Carries every piece of a wall bath mixer and leads its water. Datum: midway between the inlets, 8 mm wallward of the connectors' faces; x right, y up, z out, in mm.
- Inlet nipples (hot left): x±75, y0, shoulder z14.5, M16×1, O-ring.
- Cartridge, upright at z56: Ø35, base y12.5, lock nut M36×1 to y45.5; ports x±8 z61.5 (hot, cold), x0 z47.6 (mixed); pegs Ø2.7, x±9.5 z45.5.
- Diverter at y−10: Ø21 shell, floor z63, nut M23×1; ports from its axis: mixed (4.4, 4.4), bath (−4.4, 0), shower (2.7, −4.7); Ø3 pin (−5.1, 7.3).
- Knob rib, 3.9 wide, beyond radius 10.6 and z85.4: stop it 60° either side of top.
- Spout nipple, at z56, up from y−33: M24×1, O-ring; Ø10.8 stub, ending at y−18, takes shower water, bath water round it.
- Handset holder: 9.5 square socket, x90 z27.5, axis 20° wallward.
- 25 bar proof, 90 °C; 8.5 Nm from the spout; 30,000 yearly.

Five waters have to pass each other in a small space, which drilling alone would do only with many plugs. I cast the body in brass CC754S, in a metal die with sand cores, and chrome it.

The cores form a room in each arm, a chamber for mixed water and one for bath water, behind 2.6 mm walls. The arms sweep back 20° from the tower to the inlets. The shower's way is drilled instead: 6 mm from the diverter floor and 6.5 mm up from the stub's socket, with its own wall left round it.

Seats, threads and ports are machined after casting. Each bore that an O-ring enters has a chamfered mouth, so the ring is not cut.

Round the diverter thread stands a 25.3 mm collar that fits inside the knob. A notch in its top edge stops the knob's rib at 60° each way. Only 1.15 mm of wall is left outside the thread there.

The holder's square spigot is machined on the right arm's end, with a notch for a locking screw.

CAD program (build123d, mm):

```python
"""Body."""

from math import cos, radians, sin
from build123d import *

def polar(radius, *angles):
    return [(radius * cos(radians(a)), radius * sin(radians(a))) for a in angles]


CENTRES = 150
INLET_THREAD = 16
LOCK_THREAD = 36
BOSS_THREAD = 23
PIVOT_THREAD = 24
TAP_ROOM = 1.6
GRUB_L = 5
SEAL_LEAD, SEAL_RAMP, SEAL_LAND = 0.4, 0.7, 0.5  # 30 degree lead-in of an O-ring's bore, and the land before its groove
AXIS_Z, TOWER_D, TOWER_Y, NECK_D, NECK_Y, BLEND = 56, 42, 45.5, 35.5, -33, 11
ARM_W, ARM_H, ARM_EDGE, ARM_Z, ARM_SWEEP, ARM_END, ARM_L = 43, 30, 13, 33, 20, -2, 76
INLET_Z, INLET_BOSS_D = 14.5, 27
KNOB_Y, BOSS_D, BOSS_H = -10, 28, 21.5
WALL, ROOM_Z, CORED_PORT, CORED_NECK = 2.6, 22.5, 8, 21.5  # cored rooms
SEAT_S, SEAT_T, SPIGOT_D, SPIGOT_AF, SPIGOT_L, SPIGOT_NOTCH, NOTCH_W = 16, 3.6, 12, 9.5, 8.5, 4.9, 4.2  # square spigot for the holder
CART_D = 35
CART_SEAT = 35.15
CART_H = 27
FLOOR_Y = 12.5
PORT_D, PORT_L, PORT_X, PORT_FRONT, PORT_BACK = 9, 5, 8, 5.5, 8.4
PORTS = [(-PORT_X, -PORT_FRONT), (PORT_X, -PORT_FRONT), (0, PORT_BACK)]  # hot, cold, mixed
PEGS, PEG_D, PEG_L, FLOOR_T = [(side * 9.5, 10.5) for side in (-1, 1)], 3, 2, 4
PIN_H = TOWER_Y - FLOOR_Y
MIXED_ROOM = [(-8.5, FLOOR_Y - FLOOR_T - KNOB_Y), (-8.5, 6.2), (-0.7, 6.2), (1.2, 1), (9, 1), (9, FLOOR_Y - FLOOR_T - KNOB_Y)], -1.5
BATH_ROOM = [(-13.5, 3.5), (-13.5, -14), (13.5, -14), (13.5, -3), (0, -3), (-2.5, 3.5)], 4.4
SHELL_SEAT, DISC_FLOOR, SEAT_TOP, COLLAR_D, COLLAR_H, LUG_H, RIB_T, TURN = 21, 7, 20.2, 25.3, 29, 31.5, 4, 60
MIXED_D, BATH_D, SHOWER_D, MIXED_R, CRANK_R, SHOWER_R, MIXED_ANGLE, CRANK_ANGLE = 8.5, 8, 6, 6.2, 4.4, 5.4, 45, 240
MIXED_AT, BATH_AT, SHOWER_AT = *polar(MIXED_R, MIXED_ANGLE), *polar(CRANK_R, CRANK_ANGLE - TURN), *polar(SHOWER_R, CRANK_ANGLE + TURN)
WAYS = [(MIXED_D, MIXED_AT, -4), (BATH_D, BATH_AT, -1), (SHOWER_D, SHOWER_AT, -2)]  # diameter, place, lower end
KEY_AT = *polar(8.9, 125)
KEY_D = 3
KEY_DEPTH = 4
INLET_SEAT = (17, INLET_Z + SEAL_LAND + 2.2)
GALLERY = 11
NECK_SEAT = (25, SEAL_LAND + 2.2)
STUB_SEAT = (11, 16)
LINK_D, LINK_X, LINK_L = 6.5, 2, KNOB_Y + SHOWER_AT[1] - NECK_Y  # from the stub's socket to the shower port
CLIP_GRUB = Pos(SPIGOT_L / 2, 0) * Rot(45, 0, 0)  # enters a notch in the spigot's corner; its key passes the union nut
UP = (Align.CENTER, Align.CENTER, Align.MIN)
DOWN = (Align.CENTER, Align.CENTER, Align.MAX)
CUT = Mode.SUBTRACT
MAIN = Pos(0, 0, AXIS_Z) * Rot(-90, 0, 0)
FLOOR, TOWER, NECK = (MAIN * Pos(0, 0, y) for y in (FLOOR_Y, TOWER_Y, NECK_Y))
DIVERTER = Pos(0, KNOB_Y, AXIS_Z)
ARM = Pos(CENTRES / 2, 0, ARM_Z) * Rot(0, ARM_SWEEP, 0)
SEAT = ARM * Pos(SEAT_S, 0, 0)
CLIP = SEAT * Rot(90, 0, 0)
INLETS = [Pos(side * CENTRES / 2, 0, 0) for side in (-1, 1)]


def lift(z):
    return Pos(0, 0, z)


def lead_in(d, z):
    """Chamfered mouth of a bore that an O-ring enters."""
    return [(d + 2 * SEAL_LEAD, z), (d, z + SEAL_RAMP)]


def band(inner, outer, start, width):
    """Half section of a plain ring."""
    return profile([(outer, start), (outer, start + width)], inner)


def profile(outside, bore=0):
    """Half section of a round piece from (diameter, z) corners; the bore is such a list or one diameter."""
    bore = bore if isinstance(bore, list) else [(bore, outside[0][1]), (bore, outside[-1][1])]
    return Face(Wire.make_polygon([(d / 2, 0, z) for d, z in outside + bore[::-1]]))


def turned(outside, bore=0, grooves=()):
    with BuildPart() as p:
        revolve(profile(outside, bore))
        for root, start, width in grooves:
            revolve(band(root, max(outside)[0] + 1, start, width), mode=CUT)
    return p.part


def drilled(d, depth):
    """A hole along +z, with the drill's 140 degree point."""
    return turned([(d, 0), (d, depth)], [(0, 0), (0, depth + 0.18 * d)])


def notch(half_angle, lug, reach=20):
    """Room about +y in which a lug of that width swings half_angle each way."""
    apex, x, y = -lug / 2 / sin(radians(half_angle)), reach * sin(radians(half_angle)), reach * cos(radians(half_angle))
    return [(x, apex + y), (0, reach), (-x, apex + y), (0, apex)]


def arm(wall=0):
    """The right arm: an oval bar with a round end, or the room inside that wall."""
    w, h, r = ARM_W / 2 - wall, ARM_H / 2 - wall, ARM_EDGE - wall
    crown = ((w - r) ** 2 + h * h - r * r) / (2 * (h - r))
    with BuildPart() as p:
        with BuildSketch(Plane.YZ.offset(ARM_END)) as oval:
            with Locations((0, h - crown)):
                Circle(crown)
            with Locations((0, crown - h)):
                Circle(crown, mode=Mode.INTERSECT)
            fillet(oval.vertices(), r)
        extrude(amount=-ARM_L)
        revolve(split(oval.sketch, Plane.XZ, mode=Mode.PRIVATE), Axis((ARM_END, 0, 0), (0, 0, 1)), 180)
    return ARM * p.part


def barrel(wall=0):
    """Tower and neck with their ends left long, or the room inside that wall."""
    neck, tower = wall - NECK_D / 2, wall - TOWER_D / 2
    with BuildPart() as p:
        with BuildSketch(Plane.YZ.shift_origin((0, 0, AXIS_Z))):
            with BuildLine():
                swell = Spline((NECK_Y + 1, neck), (-12, tower), tangents=[(1, 0), (1, 0)])
                Polyline(swell @ 1, (TOWER_Y + 1.2, tower), (TOWER_Y + 3, 0), (NECK_Y - 3.5, 0), (NECK_Y - 2, neck), swell @ 0)
            make_face()
        revolve(axis=Axis((0, 0, AXIS_Z), (0, 1, 0)))
    return p.part


def body_skin():
    """The body's outside, with its ends left long."""
    with BuildPart() as p:
        add(barrel())
        add([arm(), arm().mirror(Plane.YZ)])
        fillet(p.edges(Select.NEW), BLEND)
        with BuildSketch(Plane.XZ.offset(-KNOB_Y).shift_origin(DIVERTER.position)):
            with BuildLine():
                flare = RadiusArc((BOSS_D / 2 + 3.5, 8), (BOSS_D / 2, BOSS_H), 32)
                Polyline(flare @ 1, (BOSS_D / 2 - 0.5, LUG_H + 1.5), (0, LUG_H + 1.5), (0, 8), flare @ 0)
            make_face()
        revolve(axis=Axis(DIVERTER.position, (0, 0, 1)))
        with Locations(*[at * Pos(0, 0, INLET_Z - 1.5) for at in INLETS]):
            Cone(INLET_BOSS_D / 2, INLET_BOSS_D / 2 + 3, 15, align=UP)
    return p.part


def chamber(outline, roof, wall=0):
    """A room under the diverter, or that room with its wall."""
    with BuildPart() as p:
        with BuildSketch(Plane(DIVERTER).offset(roof + wall)) as plan:
            Polygon(*outline, align=None)
            fillet(plan.vertices(), 2)
            offset(amount=wall)
        extrude(amount=-TOWER_D)
        if not wall:
            fillet(p.edges().group_by(Axis.Z)[-1], 1.5)
    return p.part


def water_rooms():
    """The cored rooms for hot, cold, mixed and bath water, with their necks up to the cartridge."""
    with BuildPart() as chambers:
        add([chamber(*MIXED_ROOM), chamber(*BATH_ROOM)])
        add(barrel(WALL + 0.1), mode=Mode.INTERSECT)
        with Locations(NECK):  # wall round the gallery
            add(turned([(TOWER_D, 0), (TOWER_D, GALLERY)], CORED_NECK), mode=CUT)
        with Locations(NECK * lift(GALLERY - 1)):  # walls round the shower's way
            Cylinder(STUB_SEAT[0] / 2 + WALL, STUB_SEAT[1] - GALLERY + WALL + 1, align=UP, mode=CUT)
        with Locations(DIVERTER * Pos(*SHOWER_AT, -LINK_D / 2 - WALL)):
            Cylinder(SHOWER_D / 2 + WALL, LUG_H, align=UP, mode=CUT)
    with BuildPart() as p:
        add(arm(WALL))
        for wall in (Plane.YZ.offset(WALL + 1), Plane.XY.offset(ROOM_Z)):
            split(bisect_by=wall)
        with Locations(FLOOR * lift(-FLOOR_T)):
            Cylinder(CART_D / 2 + 3, ARM_W, align=UP, mode=CUT)
        with BuildSketch(Plane.XY.offset(AXIS_Z - 2)):  # wall round the diverter
            with Locations((0, KNOB_Y - ARM_W / 2)):
                SlotCenterToCenter(ARM_W, SHELL_SEAT + 2 * WALL + 0.2, rotation=90)
        extrude(amount=LUG_H, mode=CUT)
        mirror(about=Plane.YZ)
        split(bisect_by=Plane(SEAT * Rot(0, -90, 0)).offset(SEAT_T))
        for room in (MIXED_ROOM, BATH_ROOM):
            add(chamber(*room, WALL), mode=CUT)
        add(chambers.part)
        with Locations(*[FLOOR * Pos(*at, 2) for at in PORTS]):
            Cylinder(CORED_PORT / 2, PORT_L + 2, align=DOWN)
    return p.part


with BuildPart() as p:
    add(body_skin())
    for end in (Plane(TOWER), Plane.XZ.offset(-NECK_Y), Plane.YX.offset(-INLET_Z), Plane.XY.offset(AXIS_Z + LUG_H)):
        split(bisect_by=end, keep=Keep.BOTTOM)
    add(water_rooms(), mode=CUT)
    with Locations(*INLETS):
        add(turned([*lead_in(INLET_SEAT[0], INLET_Z), INLET_SEAT, (INLET_THREAD, INLET_SEAT[1]), (INLET_THREAD, ROOM_Z + 4)]), mode=CUT)
    # Tower
    with Locations(FLOOR):
        add(turned([(CART_SEAT, 0), (CART_SEAT, CART_H - 2), (LOCK_THREAD, CART_H - 2), (LOCK_THREAD, PIN_H)]), mode=CUT)
        with Locations(*PORTS):
            Cylinder(PORT_D / 2, PORT_L, align=DOWN, mode=CUT)
        with Locations(*PEGS):
            Cylinder(PEG_D / 2, PEG_L, align=DOWN, mode=CUT)
    # Diverter seat with its ports, collar and stop notch
    with Locations(DIVERTER):
        add(turned([(SHELL_SEAT, DISC_FLOOR), (SHELL_SEAT, SEAT_TOP - SEAL_RAMP), (SHELL_SEAT + 2 * SEAL_LEAD, SEAT_TOP), (BOSS_THREAD - 1, SEAT_TOP),
                    (BOSS_THREAD - 1, SEAT_TOP + TAP_ROOM), (BOSS_THREAD, SEAT_TOP + TAP_ROOM), (BOSS_THREAD, LUG_H)]), mode=CUT)
        add(turned([(BOSS_D + 2, BOSS_H), (BOSS_D + 2, LUG_H)], COLLAR_D), mode=CUT)
        for d, at, end in [*WAYS, (KEY_D, KEY_AT, DISC_FLOOR - KEY_DEPTH)]:
            with Locations(Pos(*at, DISC_FLOOR + 1) * Rot(180, 0, 0)):
                add(drilled(d, DISC_FLOOR + 1 - end), mode=CUT)
    with BuildSketch(Plane(DIVERTER).offset(COLLAR_H)):
        Polygon(*notch(TURN, RIB_T), align=None)
    extrude(amount=LUG_H - COLLAR_H, mode=CUT)
    # Neck, with the gallery for the bath water and the socket for the shower's stub
    with Locations(NECK):
        add(turned([*lead_in(NECK_SEAT[0], 0), NECK_SEAT, (PIVOT_THREAD, NECK_SEAT[1]), (PIVOT_THREAD, GALLERY - TAP_ROOM), (PIVOT_THREAD - 1, GALLERY - TAP_ROOM),
                    (PIVOT_THREAD - 1, GALLERY), *lead_in(STUB_SEAT[0], GALLERY), STUB_SEAT]), mode=CUT)
        with Locations((LINK_X, 0)):
            add(drilled(LINK_D, LINK_L), mode=CUT)
    # Seat and square spigot of the shower holder, notched for its screw
    split(bisect_by=Plane(SEAT * Rot(0, -90, 0)))
    with BuildSketch(Plane(SEAT * Rot(0, 90, 0))):
        Circle(SPIGOT_D / 2)
        Rectangle(SPIGOT_AF, SPIGOT_AF, mode=Mode.INTERSECT)
    extrude(amount=SPIGOT_L)
    with Locations(CLIP * CLIP_GRUB * lift(SPIGOT_NOTCH)):
        Box(NOTCH_W, SPIGOT_D, GRUB_L, align=UP, mode=CUT)

result = p.part
```
